- Running surface for the shoes of a scooter's drum brake, inside an aluminium die-cast hub. Depths are from the drum's mouth.
- Shoes: made for an 80 mm drum (±0.2 mm), 22 mm wide, working from 2 to 24 mm deep. They enter from the mouth.
- Hub: about 92 mm across outside at the drum, and it needs 3 mm of its own wall. Its ribs cross the drum at 29 mm deep.
- The bore must run true with the hub's bearing seats.
- Braking torque up to 50 N·m, all of it passed on to the hub.
- Temperature up to 120 °C; some water and salt.
- 200,000 a year.

Shoes would wear the hub's aluminium, so the drum gets a ring of mild steel S235. A pressed-in ring would loosen: between 20 and 120 °C the hub grows about 0.08 mm more than the steel at this diameter. The ring is therefore knurled outside and cast into the hub.

It is 85 mm outside and 26 mm long, which leaves the hub its 3 mm wall and covers the shoes' whole track. At 50 N·m the knurl carries 1,176 N over about 6,940 mm², only 0.17 MPa.

It is turned from steel pipe with a rough bore of 79 mm. After casting it is bored to 80 mm together with the bearing seats, which makes it run true and leaves a 2.5 mm wall. A 0.8 mm chamfer at the mouth leads the shoes in, and the outer edge at the far end is rounded to 1 mm.

The model, in CadQuery:

```python
"""Drum liner. Knurled outside, so that the casting keys into it; the knurl is drawn smooth"""

import cadquery as cq

DRUM_D, LINER_D, LINER_L, LINER_EDGE = 80, 85, 26, 1  # drum for an 80 mm shoe brake
DRUM_LEAD = 0.8

result = (
    cq.Workplane("XZ")
    .moveTo(DRUM_D / 2, DRUM_LEAD)
    .lineTo(DRUM_D / 2 + DRUM_LEAD, 0)
    .lineTo(LINER_D / 2, 0)
    .lineTo(LINER_D / 2, LINER_L - LINER_EDGE)
    .tangentArcPoint((LINER_D / 2 - LINER_EDGE, LINER_L), relative=False)
    .lineTo(DRUM_D / 2, LINER_L)
    .close()
    .revolve(360, (0, 0, 0), (0, 1, 0))
)
```
